Food travels through a restaurant on these trays, stacked in a robot between a front column and a rear post.

Datum: the robot's axis and the tray's underside; y points to the rear.

- Room: radius 305 mm, from the column at y = −194 to the post at y = 262.
- It lies on a flat deck, or on a steel support with two crossbars at y = ±100.
- The crossbars' ends stand up by 6 mm between x = ±276 and ±281.5. On the deck, rubber studs 6 mm wide and 6 mm high stand at a radius of 294.8 mm. Both must place the tray without showing.
- Four screw heads on 7 mm washers also stand on the deck, 2.2 mm high, at x = ±200, y = −185 and x = ±110, y = 254. The tray must clear them.
- On a support, four ABS blocks hold the tray down. They are bonded under its floor at x = ±190, beside the crossbars, and screwed to them.
- Two 260 mm plates side by side, 10 kg in all. A hand leans on the edge with 100 N.
- A spilt drink stays on it. It is wiped many times a day.
- 1,200 a year.

The studs and crossbar ends need a hollow in the tray's edge, and a spill needs a raised rim. One formed sheet gives both: the rim is folded over, open below and closed above. Black ABS is vacuum formed and trimmed, with about 2.6 mm of wall and no holes.

The outline fills the room: a 303 mm radius, cut straight at y = −192 and 261, with 18 mm corners. The rim is 14 mm wide and 20 mm high. Its hollow takes the 6 mm studs and ends and clears the deck's screw heads, and its top stands 17.4 mm above the floor to hold a spill.

Inside the rim the floor measures about 578 × 425 mm, enough for two 260 mm plates. All walls lean by 3 degrees, so the sheet releases. The upper edge is rounded by 5 mm for the hand, and the floor's edge by 2 mm for the cloth.

The deck or the crossbars carry the plates. A hand on a rear corner, far from a crossbar, bends the rim itself, and that is to be tested.

The part in build123d (millimetres):

```python
"""Tray. It has no holes. The raised ones are held down by the blocks bonded under them."""

import functools
import math
from build123d import *

WALL = 2.6  # vacuum-formed ABS after thinning
TRAY_R, TRAY_FRONT, TRAY_REAR = 303, -192, 261
TRAY_H, TRAY_RIM, TRAY_CORNER, TRAY_EDGE, TRAY_DRAFT = 20, 14, 18, 5, 3


def tan(degrees):
    return math.tan(math.radians(degrees))


def tray_plan(inset):
    with BuildSketch() as plan:
        Circle(TRAY_R - inset)
        with Locations((0, (TRAY_FRONT + TRAY_REAR) / 2)):
            Rectangle(2 * TRAY_R + 10, TRAY_REAR - TRAY_FRONT - 2 * inset, mode=Mode.INTERSECT)
        fillet(plan.vertices(), TRAY_CORNER - inset)
    return plan.sketch


@functools.cache
def tray_body(inset, below=0):
    """All that lies under the tray's top face."""
    lean, top, floor = tan(TRAY_DRAFT), TRAY_H - inset, WALL - inset
    with BuildPart() as body:
        extrude(Plane.XY.offset(-below) * tray_plan(inset - below * lean), top + below, taper=TRAY_DRAFT)
        extrude(Plane.XY.offset(floor) * tray_plan(TRAY_RIM - inset - floor * lean), TRAY_H, taper=-TRAY_DRAFT, mode=Mode.SUBTRACT)
        fillet(body.edges().group_by(Axis.Z)[-1], TRAY_EDGE - 0.6 * inset)
        fillet(body.edges().filter_by_position(Axis.Z, floor - 0.01, floor + 0.01), 2 + inset)
    return body.part


with BuildPart() as tray:
    add(tray_body(0))
    add(tray_body(WALL, 1), mode=Mode.SUBTRACT)

result = tray.part
```
